- Closes the top of a robot's round floor pedestal and carries the plate that the robot is bolted to.
- Datum: the pedestal's axis and the shell's upper end.
- Below: a steel tube, 474 mm outside, 10 mm wall, welded on.
- Above: a steel adapter plate, welded on. It is a disc of 436 mm with two ears that reach out past the tube, and has a central hole of 200 mm. Its edge runs straight from the disc to each ear and from ear to ear, 242 mm behind the axis, so at the back it covers the tube.
- On the adapter: the robot's three feet, each 52 mm across, at (186, 0), (-200, 215) and (-200, -215) from the axis; the last two stand on the ears.
- Wash water drips from the robot's base on the axis and must run down through the pedestal.
- Worst load: a tilting moment of 7.7 kN m at an emergency stop.
- Wet, dusty workshop; people brush against the outer edge.
- 1,500 a year.

The load enters through the robot's three feet and leaves through the tube wall at radius 232. The front foot stands 46 mm inside the wall, the rear ones 62 mm outside it. Each foot is at least 376 mm from the line through the other two, so the moment puts at most 7.7 × 10⁶ / 376 = 20 500 N on one. Spread over a strip of 52 + 2 × 62 = 176 mm, and with no help from the adapter, a plate 20 mm thick sees 6 × 20 500 × 62 / (176 × 20²) = 108 MPa. That is under half of the 225 MPa at which S235 of this thickness yields, so plain S235 is enough, and it welds to both neighbours.

It is a flat ring, plasma-cut from plate, with nothing to machine. The outside is 474 mm, flush with the tube, so no rim sticks out. The hole is 200 mm like the adapter's, which leaves no ledge to hold water. The upper outer edge is ground to a 0.5 mm chamfer for hands and for the paint.

The part in OpenSCAD (millimetres):

```openscad
// Pedestal top.

$fn = 360;

PLATE_T = 20;
PLATE_CHAMFER = 0.5;  // round the free edges of the plasma-cut plates
PEDESTAL_D = 474;
TOP_HOLE = 200;

eps = 0.01;

module disc(d, thickness, chamfer) {
    rotate_extrude()
        polygon([
            [0, 0],
            [d / 2, 0],
            [d / 2, thickness - chamfer],
            [d / 2 - chamfer, thickness],
            [0, thickness]
        ]);
}

difference() {
    disc(PEDESTAL_D, PLATE_T, PLATE_CHAMFER);
    translate([0, 0, -eps])
        cylinder(d = TOP_HOLE, h = PLATE_T + 2 * eps);
}
```
